- The upper shell of a low warehouse robot; it also covers the drive wheels at the sides.
- Datum: the robot's centre at floor level.
- Outline: 1020 x 720 mm, nose and tail 200 mm wide, ends swept back 22°, corners of radius 105. The end panels follow it, with their outer faces 3 mm inside it.
- A load disc, 600 mm across, turns and rises 60 mm through the middle. A skirt 60 mm deep hangs flush under its rim and still fills the hole at full lift. The gap must be too small for a finger. The cover must stay below 305 mm.
- End panels reach up to 275 mm, and along the sides as far as x = ±200 mm. Both edges must be overlapped.
- The wheels' outer faces are at y = ±340.
- Four screw wells, 21 mm inside, meet the top at x = ±343, y = ±316. Separate pressed pieces fill the rounded corners, reaching 27 mm in.
- Each side needs a radio window, 200 x 72 mm, centred 213 mm up.
- 300 a year, no press for a part this size.

Without a large press the shell has to be folded. One blank of 2 mm DC01 is laser-cut and gets eight folded rims: two sides, two ends and four swept faces. Only the round corners are left open, for the pressed pieces. Where the end rims meet, a 0.8 mm gap is left for welding.

The top is at 300 mm. Each rim drops through an 18 mm chamfer to a lip at 250 mm, 25 mm below the top of the end panels. The side rims run on down as skirts to 25 mm above the floor, 18 mm outside the wheels. They are 432 mm long at the bottom and widen upward by 16° each way.

The disc's hole is 608 mm, a gap of 4 mm. It leaves only 36 mm of flat top at each side, so the folded rims have to stiffen it there. The wells' holes and the radio windows are cut in the same blank.

The part in CadQuery (millimetres):

```python
"""Top cover."""

import math
import cadquery as cq


def sin(degrees):
    return math.sin(math.radians(degrees))


def cos(degrees):
    return math.cos(math.radians(degrees))


def tan(degrees):
    return math.tan(math.radians(degrees))


def polar(radius, angle, about=(0, 0)):
    return (about[0] + radius * cos(angle), about[1] + radius * sin(angle))


def four(x, y, about=(0, 0)):
    return [(about[0] + a * x, about[1] + b * y) for a in (-1, 1) for b in (-1, 1)]


LENGTH = 1020
WIDTH = 720
SIDES = (-1, 1)  # left, right
SKIN_T, SKIN_R = 2, 2
COVER_TOP, RIM_CHAMFER, LIP_Z, SKIRT_Z = 300, 18, 250, 25
NOSE_HALF, FACET_ANGLE, CORNER_R = 100, 22, 105
SKIRT_HALF, SKIRT_ANGLE, SKIRT_ROOT_R = 216, 16, 30
MITRE_GAP, CORNER_LAND = 0.8, 27
CORNER_TURN = 90 - FACET_ANGLE
CORNER_X = LENGTH / 2 - (WIDTH / 2 - NOSE_HALF) * tan(FACET_ANGLE) - CORNER_R * tan(CORNER_TURN / 2)
CORNER_Y = WIDTH / 2 - CORNER_R
FACET_L = (WIDTH / 2 - NOSE_HALF) / cos(FACET_ANGLE) - CORNER_R * tan(CORNER_TURN / 2)
COVER_SCREWS = four(343, 316)
WELL_BORE = 21
WINDOW_L, WINDOW_H, WINDOW_Z, WINDOW_R = 200, 72, 213, 3
DISC_D = 600
DISC_GAP = 4


def pos(x, y, z):
    return cq.Location((x, y, z))


def turn(angle):
    return cq.Location((0, 0, 0), (0, 0, 1), angle)


def bend(x0, x1):
    """Bends sheet that lies on z = 0 and runs along y: 45 degrees toward -z."""
    return (
        cq.Workplane("XZ")
        .polyline([(x0, 0), (x1, 0), (x1, SKIN_T), (x0, SKIN_T)])
        .close()
        .revolve(45, (0, -SKIN_R), (-1, -SKIN_R))
    )


def flange(*corners):
    return cq.Workplane("XY").polyline(corners).close().extrude(SKIN_T)


# the place where the sheet runs on after a bend
BENT = cq.Location((0, 0, -SKIN_R), (1, 0, 0), -45) * pos(0, 0, SKIN_R)
ENDS = (turn(0), turn(180))  # front, rear

RIM_START = RIM_CHAMFER + (SKIN_T + SKIN_R) * tan(22.5)  # from the outline to the first bend
RIM_SLOPE = RIM_CHAMFER / cos(45) - 2 * (SKIN_T + SKIN_R) * tan(22.5)
RIM_FOOT = COVER_TOP - RIM_START  # where the upright wall begins

lip, hem, land = RIM_FOOT - LIP_Z, RIM_FOOT - SKIRT_Z, CORNER_R - CORNER_LAND
root_x = SKIRT_HALF + (hem - lip) * tan(SKIRT_ANGLE)
skirt = [(root_x, lip), (SKIRT_HALF, hem), (-SKIRT_HALF, hem), (-root_x, lip)]


def rim(root, length, mitres, skirt=()):
    """One straight of the cover's rim: a bend, the chamfer, a bend and the wall. mitres: which ends meet the next straight."""

    def ends(inset):
        return [
            way * (length / 2 - (inset * tan(FACET_ANGLE / 2) + MITRE_GAP / 2 if mitre else 0))
            for way, mitre in zip(SIDES, mitres)
        ]

    a0, a1 = ends(RIM_START - SKIN_R * sin(45))
    b0, b1 = ends(SKIN_T + SKIN_R * (1 - cos(45)))
    slope = flange((a0, 0), (a1, 0), (b1, RIM_SLOPE), (b0, RIM_SLOPE))
    wall = flange((b0, 0), (b1, 0), (b1, lip), *skirt, (b0, lip))
    if skirt:
        wall = (
            wall.edges("|Z")
            .filter(lambda e: abs(abs(e.Center().x) - root_x) < 1)
            .fillet(SKIRT_ROOT_R)
        )
    foot = BENT * pos(0, RIM_SLOPE, 0)
    return [
        bend(a0, a1).val().moved(root),
        slope.val().moved(root * BENT),
        bend(b0, b1).val().moved(root * foot),
        wall.val().moved(root * foot * BENT),
    ]


# the top sheet, a quarter drawn and mirrored
corner = (CORNER_X, CORNER_Y)
nose_x = LENGTH / 2 - RIM_START
sheet = cq.Workplane("XY", origin=(0, 0, COVER_TOP - SKIN_T))
cover = (
    sheet.moveTo(0, 0)
    .lineTo(nose_x, 0)
    .lineTo(nose_x, NOSE_HALF - RIM_START * tan(FACET_ANGLE / 2))
    .lineTo(*polar(CORNER_R - RIM_START, FACET_ANGLE, corner))
    .lineTo(*polar(land, FACET_ANGLE, corner))  # the corner pieces are welded in here
    .threePointArc(polar(land, (FACET_ANGLE + 90) / 2, corner), (CORNER_X, CORNER_Y + land))
    .lineTo(CORNER_X, WIDTH / 2 - RIM_START)
    .lineTo(0, WIDTH / 2 - RIM_START)
    .close()
    .extrude(SKIN_T)
    .mirror("YZ", union=True)
    .mirror("XZ", union=True)
)
cover = cover.cut(
    cq.Workplane("XY", origin=(0, 0, COVER_TOP - SKIN_T)).circle(DISC_D / 2 + DISC_GAP).extrude(SKIN_T)
)
cover = cover.cut(
    cq.Workplane("XY", origin=(0, 0, COVER_TOP - SKIN_T))
    .pushPoints(COVER_SCREWS)
    .circle(WELL_BORE / 2)
    .extrude(SKIN_T)
)

top = pos(0, 0, COVER_TOP - SKIN_T)
straights = []
for end in ENDS:
    straights += rim(top * end * pos(0, WIDTH / 2 - RIM_START, 0), 2 * CORNER_X, (False, False), skirt)
    straights += rim(top * end * turn(90) * pos(0, LENGTH / 2 - RIM_START, 0), 2 * NOSE_HALF, (True, True))
    for side in SIDES:
        kink = top * end * pos(-LENGTH / 2, side * NOSE_HALF, 0) * turn(90 - side * FACET_ANGLE)
        straights += rim(kink * pos(side * FACET_L / 2, -RIM_START, 0), FACET_L, (side > 0, side < 0))
for piece in straights:
    cover = cover.union(cq.Workplane(obj=piece))

window = (
    cq.Workplane("XY")
    .box(WINDOW_L, 2 * WIDTH, WINDOW_H)
    .edges("|Y")
    .fillet(WINDOW_R)
    .translate((0, 0, WINDOW_Z))
)

result = cover.cut(window)
```
